A polypropylene paint cup is screwed on and off a spray gun at every colour change, and this part gives its neck a lasting thread. Heights run from the top of the hexagon on the gun's brass connector: the connector's M14 x 1 thread reaches from 1.5 to 7.5 mm, its plain end is at 9.5 mm, and a PTFE ring, 13.04 mm outside, 8 mm inside and 1 mm thick, seals on that end and should stay in the cup when it comes off. The neck is 21.6 mm across and 12 mm high, with an 8 mm outlet; hands tighten it with about 2 N m, and thinner runs through it. Yearly need: 60,000.

Threads moulded in polypropylene would wear with daily use, so this is brass, turned and nickelled, and the cup is moulded round it. It has to stay put in a plastic that doesn't stick to metal. The outside is 17 mm, knurled against turning, with a 16 mm groove 2 mm wide that the plastic fills, against pulling out. Tightening with 2 N m gives 235 N at that radius, spread over some 500 mm², about 0.5 MPa. Round it, 2.3 mm of neck remain.

Inside, M14 x 1 runs 8.6 mm deep and a 13 mm recess ends at 10.2 mm. The PTFE ring is 0.04 mm larger and sticks there. With the ring tight on the connector, the insert's lower face is still 0.3 mm above the hexagon, so all the tightening goes into the seal. A 1.2 mm floor with an 8 mm hole backs the ring and matches the outlet.

The part in FreeCAD (millimetres):

```python
"""Cup insert. Heights run up from its lower face, which is 0.3 mm above the connector's hexagon when the cup is tight."""

import FreeCAD as App
import Part
from FreeCAD import Vector

CONNECTOR_END = 1.5 + 6 + 2  # relief, thread and nose of the connector, which screws into the insert
CUP_GASKET, NECK_GAP = (13.04, 8, 1), 0.3  # outside, bore, thickness: it sticks in the insert, and the cup is tightened on it, clear of the hexagon
INSERT = [(17, 4), (16, 2), (17, 5.4)]  # diameter, length: knurled, and moulded into the neck
EDGE = 0.3  # chamfers of the last diameter

# threads are plain, at the major diameter
INSERT_BORES = [(13, CONNECTOR_END + CUP_GASKET[2] - NECK_GAP), (14, 8.6)]  # diameter, depth
THROUGH = 8

(foot_d, foot_length), (groove_d, groove_length), (head_d, head_length) = INSERT

head = Part.makeCylinder(head_d / 2, head_length, Vector(0, 0, foot_length + groove_length))
head = head.makeChamfer(EDGE, [e for e in head.Edges if isinstance(e.Curve, Part.Circle)])

foot = Part.makeCylinder(foot_d / 2, foot_length)
groove = Part.makeCylinder(groove_d / 2, groove_length, Vector(0, 0, foot_length))
piece = foot.fuse(groove).fuse(head)

# A stepped hole from the bottom
for d, depth in INSERT_BORES:
    piece = piece.cut(Part.makeCylinder(d / 2, depth))

length = foot_length + groove_length + head_length
result = piece.cut(Part.makeCylinder(THROUGH / 2, length + 1)).removeSplitter()
Part.show(result)
```
